A free-running wheel needs something to keep it on its axle, and pupils must be able to take it off with a small hexagon key.

The datum is the outer face of the wheel's outer bearing. The axle is 3.98 mm in diameter, stands still and ends 6.5 mm beyond the datum. It has a flat 1.5 mm from its centre, from 1.8 to 5.2 mm out. The bearing's inner ring also stands still and is 5.2 mm across. Round it lies a shield, sunk 0.25 mm, out to 7 mm diameter. Beyond that the face turns with the wheel.

Skidding pushes the wheel outward with up to 11 N. Nothing should stand out beyond the axle's end or catch on clothing. Make 20,000 a year.

Only the inner ring may be touched. The collar therefore has a nose 5.8 mm across and 0.5 mm long. It fits inside the 7 mm opening, and the sunk shield clears it by 0.25 mm. The 9 mm body stays half a millimetre off the turning face.

The length is 6.5 mm, flush with the axle's end. An M3 x 3 set screw stands 3.5 mm out, over the middle of the flat. With its tip on the flat, the middle of its outer end is level with the collar's rim, and only its edges stand about 0.25 mm proud.

The flat also makes the hold positive. If the screw slips a little under the 11 N, its tip meets the end of the flat and stops.

It is a round part with one cross thread, so I turn it from bar. Stainless 303 cuts freely, takes a clean M3 thread and needs no plating.

CAD program (CadQuery, mm):

```python
"""Collar. z = 0 bears on the inner ring; the set screw stands on +y."""

import cadquery as cq

M4, M3 = 4, 3
NOSE_D, NOSE_L = 5.8, 0.5  # bears on the inner ring alone
COLLAR_D, COLLAR_L = 9, 6.5
CHAMFER = 0.3
COLLAR_SET_Z = (COLLAR_L + NOSE_L) / 2


def turned(profile):
    """A body of revolution about z from its (radius, z) corners."""
    return cq.Workplane("XZ").polyline(profile).close().revolve(360, (0, 0), (0, 1))


c, bore, r = CHAMFER, M4 / 2, COLLAR_D / 2
collar = turned(
    [
        (bore + c, 0),
        (NOSE_D / 2, 0),
        (NOSE_D / 2, NOSE_L),
        (r - c, NOSE_L),
        (r, NOSE_L + c),
        (r, COLLAR_L - c),
        (r - c, COLLAR_L),
        (bore, COLLAR_L),
        (bore, c),
    ]
)
set_hole = cq.Workplane("XZ", origin=(0, 0, COLLAR_SET_Z)).circle(M3 / 2).extrude(-COLLAR_D)

result = collar.cut(set_hole)
```
